- Softens the last-resort stop of a robot's shoulder when the control has failed. It may be spoiled by one full hit and is then replaced.
- Datum: the shoulder axis and the floor of the buffer's socket.
- Socket: 12 mm wide with round ends, centred 43.6 and 50.5 from the axis. It is 4 deep all round, and a solid block backs one side above that.
- A steel dog sweeps round from 5 above the floor and hits the free side squarely.
- A steel ring turns overhead, at 25.5.
- A reducer body of 43 radius stands inside.
- One hit brings 58 J, at an estimated 23 kN.
- It must stay in place through years of motion and grease.
- Two in each arm, 2,400 a year.

The hit is rare and the room is tiny, so I let the piece be crushed instead of trying to make it spring back. Acetal is tough, stands grease and is easily milled from bar.

The outline is a D. The round end fills the outer end of the socket. The inner end is cut flat at 43.6 mm from the axis, 0.6 mm clear of the reducer. The width is 12.08 mm in a 12 mm socket, so it stays in by its own press fit and needs no screw. It is 25 mm high, 0.5 mm under the ring.

The straight side meets the dog on about 6.4 × 20 mm. At some 65 MPa the acetal starts to yield near 8 kN, well under the estimated peak, so it flattens and is changed afterwards. How much of the 58 J it takes has to be tested.

The part in build123d (millimetres):

```python
"""Stop buffer.

The origin lies on the socket's floor, 50.5 from the shoulder axis; x points away from the axis, z up toward the ring.
STOP_RING_FACES and DOG_END are levels over the arm's middle plane, which lies 31.5 under that floor.
"""

import math
from build123d import *

FLAT = Plane.XY.location


def along(*points):
    """An outline from its upper half, right to left, mirrored across x."""
    return [*points, *[(p[0], -p[1], *p[2:]) for p in points[::-1] if p[1]]]


LEAD_IN = 0.5
STOP_RING_FACES = (57, 63.5)
DOG_END = 36.5
DOG_FLOOR, BUFFER_TOP = DOG_END - 1, STOP_RING_FACES[0] - 0.5
BUFFER, BUFFER_RADII, BUFFER_FOOT, BUFFER_PRESS = 12, (43.6, 50.5), 4, 0.08  # width; its flat end and the middle of its round end; it is pressed into a socket


def wrap(circles, grow=0):
    """The outline that runs anticlockwise round circles (x, y, r) and along their tangents."""
    rounds = [(Vector(x, y), r + grow) for x, y, r in circles]
    if len(rounds) == 1:
        return Pos(rounds[0][0]) * Wire.make_circle(rounds[0][1])
    lines = []
    for (a, ra), (b, rb) in zip(rounds, rounds[1:] + rounds[:1]):
        way, lean = (b - a).normalized(), (ra - rb) / (b - a).length
        out = way * lean + Vector(way.Y, -way.X) * math.sqrt(1 - lean ** 2)
        lines.append((a + out * ra, b + out * rb))
    return Wire([edge for (a, b), (c, _) in zip(lines, lines[1:] + lines[:1]) for edge in (Edge.make_line(a, b), Edge.make_tangent_arc(b, b - a, c))])


def prism(face, outline, z0, z1, mode=Mode.ADD):
    extrude(face * Pos(0, 0, z0) * Face(outline), z1 - z0, dir=Plane(face).z_dir, mode=mode)


BUFFER_HEIGHT = BUFFER_TOP - DOG_FLOOR + BUFFER_FOOT


def buffer_outline():
    half, flat = (BUFFER + BUFFER_PRESS) / 2, BUFFER_RADII[0] - BUFFER_RADII[1]
    return along((-BUFFER_PRESS / 2, 0, half), (flat + LEAD_IN, half - LEAD_IN, LEAD_IN))


with BuildPart() as buffer:
    prism(FLAT, wrap(buffer_outline()), 0, BUFFER_HEIGHT)

result = buffer.part
```
